- Swings a toy robot's leg: a crank pin drives it, and it carries the thigh.
- Datum: the hip rod's axis; distances outward from the robot's middle.
- Rod: steel, 3 mm, ending at 21.5. The gearbox's boss round it ends at 10.7.
- Crank: axis 11.5 mm above the rod, radius 2.5. Its 3.4 mm pin reaches from 11.7 to 14.1.
- Pelvis wall: inner face at 15.4, with a 9.2 mm hole. The waist's front corner closes to about 14, some 9 mm ahead of the rod.
- Thigh: seats at 17.5. Its socket, 6.06 × 7.46 mm at the bottom and widening by 0.8° a side toward its mouth, ends at 28.6 in a 1.6 mm floor with a hole for a 2.3 × 8 mm screw.
- Load: a held leg takes up to 0.14 N·m at the crank, where the clutch slips at the latest: 56 N on the pin at mid stroke and more toward the ends of the swing.
- Greased, one swing a second.
- 200,000 a year.

Pin and rod both rub on this piece, so it is moulded in acetal, which slides well on the greased steel rod and, at this slow pace, on the crank's greased acetal pin.

The arm is 2.2 mm thick and 9.6 mm wide. Its slot is 3.6 mm wide and long enough for the pin's travel between 9 and 14 mm. A held leg bends the two cheeks beside the slot: 56 × 7.1/4 = 99 N·mm, about 36 MPa in the chamfered section. Acetal stands that. Toward the ends of the swing the load rises, which is to be tested. The 0.9 mm chamfer on the outer edge clears the waist's front corner.

A 9 mm hub passes the pelvis with about 0.15 mm all round, so the wall backs it when the leg is forced sideways. A collar ending at 14.9 mm cannot pass the hole and keeps the lever on its rod.

Beyond the hub a four-flat key, 6 × 7.4 mm at its tip and tapered like its socket, carries the turning load into the thigh. The screw in its end only holds the thigh on. The rod's 3.1 mm bore runs deep into the key, for 10 mm of bearing.

CAD program (build123d, mm):

```python
"""Hip lever. Turns on the hip rod; the crank pin runs in its slot, and its key carries the thigh."""

import math
from build123d import *

def tan(degrees):
    return math.tan(math.radians(degrees))


TAPER = 0.8
CLOSE = 0.1  # bearings of the gears and pivots of the legs, greased
PLAY = 0.2  # between mouldings that move
LEAD = 0.3  # chamfers on pegs, pins and bores
PILOT_D = 1.8
LEG_X = 26
MODULE = 0.5
THIRD_PINION = 11
OUTPUT_TEETH = 35
STAGE = MODULE * (THIRD_PINION + OUTPUT_TEETH) / 2
HIP_ROD_D = 3
HIP_ROD_L = 43
HIP_BOSS = 10.7
CRANK_R = 2.5
CRANK_PIN_D = 3.4
CRANK_FACE = 11.7
LEVER_T, LEVER_W, LEVER_L, LEVER_HUB_D, KEY, THIGH_SEAT = 2.2, 9.6, 13.2, 9, (6, 7.4), -8.5
LEVER_COLLAR = 14.9  # the pelvis wall keeps the lever on its rod, and backs its hub when the leg is forced sideways
HIP_JOINT = 2.6  # the key's socket in the thigh ends so far beyond LEG_X; the key stops 0.1 short of that


def segments(points):
    """Start, middle and end of each line and arc through corners (X, Y), or (X, Y, radius) where they are rounded."""
    area = sum(a[0] * b[1] - a[1] * b[0] for a, b in zip(points, (*points[1:], points[0])))
    corners = [(Vector(p[:2]), p[2] if len(p) > 2 else 0) for p in (points if area > 0 else points[::-1])]
    arcs, out = [], []
    for (a, _), (b, r), (c, _) in zip(corners[-1:] + corners, corners, corners[1:] + corners[:1]):
        u, v = (a - b).normalized(), (c - b).normalized()
        half = math.acos(max(u.dot(v), -1)) / 2
        arcs.append((b + u * r / math.tan(half), b + (u + v).normalized() * (r / math.sin(half) - r) if r else b, b + v * r / math.tan(half)))
    for arc, onward in zip(arcs, arcs[1:] + arcs[:1]):
        out += [arc, (arc[2], (arc[2] + onward[0]) / 2, onward[0])]
    return [s for s in out if (s[0] - s[2]).length > 1e-6]


def outline(points):
    """A flat face through such corners."""
    face = Face(Wire([Edge.make_line(a, c) if (a + c - b * 2).length < 1e-9 else Edge.make_three_point_arc(a, b, c) for a, b, c in segments(points)]))
    return face if face.normal_at().Z > 0 else -face


def oblong(x, y, w, h, r=0.0):
    """The corners of a rectangle about its middle."""
    return [(x + i * w / 2, y + j * h / 2, *((r,) if r else ())) for i, j in ((-1, -1), (1, -1), (1, 1), (-1, 1))]


def prism(points, z0, z1, draft=1.0):
    """An outline at z0, extruded to z1; it narrows on the way, or widens if the draft is negative."""
    way = math.copysign(1, z1 - z0)
    solid = Solid.extrude(outline(points).translate((0, 0, z0)), (0, 0, z1 - z0))
    walls = [f for f in solid.faces() if abs(f.normal_at().Z) < 0.5]
    return solid.draft(walls, Plane((0, 0, z0), z_dir=(0, 0, way)), draft) if draft else solid


def footing(at, z0, z1):
    return Plane((*at[:2], z0), x_dir=(1, 0, 0), z_dir=(0, 0, math.copysign(1, z1 - z0)))


def post(at, d, z0, z1, draft=0.0):
    """A round of diameter d at z0 that widens by its draft toward z1."""
    foot, high = footing(at, z0, z1), abs(z1 - z0)
    return Solid.make_cone(d / 2, d / 2 + high * tan(draft), high, foot) if draft else Solid.make_cylinder(d / 2, high, foot)


def half_section(profile):
    """A face to revolve about Z, through corners (radius, height) or (radius, height, fillet)."""
    return Plane.XZ * outline(profile)


def turned(profile, at=Plane.XY):
    return at * Solid.revolve(half_section(profile), 360, Axis.Z)


def bore(at, d, mouth, end, draft=0.65):
    """A hole with a lead-in, d across at 3 mm from its mouth."""
    r, deep = lambda z: d / 2 - (z - 3) * tan(draft), abs(end - mouth)
    return turned(((0, -0.05), (r(LEAD) + LEAD + 0.05, -0.05), (r(LEAD), LEAD), (r(deep), deep), (0, deep)), footing(at, mouth, end))


def key_outline(more=0.0):
    """The lever's four-flat key."""
    return oblong(0, 0, KEY[0] + more, KEY[1] + more, 1.4)


low, seat = CRANK_FACE + PLAY, LEG_X + THIGH_SEAT
with BuildPart() as lever:
    with BuildSketch(Plane.XY.offset(low)):
        with Locations((0, LEVER_L / 2)):
            SlotCenterToCenter(LEVER_L, LEVER_W, rotation=90)
        with Locations((0, STAGE)):
            SlotCenterToCenter(2 * CRANK_R + 0.6, CRANK_PIN_D + PLAY, rotation=90, mode=Mode.SUBTRACT)
    extrude(amount=LEVER_T)
    chamfer(lever.faces().sort_by(Axis.Z)[-1].outer_wire().edges(), 0.9)  # clears the waist
    add([post((0, 0), LEVER_HUB_D + 2.2, low, LEVER_COLLAR, -1), post((0, 0), LEVER_HUB_D, low, seat, -TAPER),
         post((0, 0), HIP_ROD_D + 3, low + 1, HIP_BOSS + PLAY, -1)])
    add(prism(key_outline(), LEG_X + HIP_JOINT - 0.1, seat - 0.5, -TAPER))
    chamfer(lever.faces().sort_by(Axis.Z)[-1].edges(), 0.4)
    add([bore((0, 0), HIP_ROD_D + CLOSE, HIP_BOSS + PLAY, HIP_ROD_L / 2 + 0.3, 0),
         bore((0, 0), PILOT_D, LEG_X + HIP_JOINT - 0.1, HIP_ROD_L / 2)], mode=Mode.SUBTRACT)

result = lever.part
```
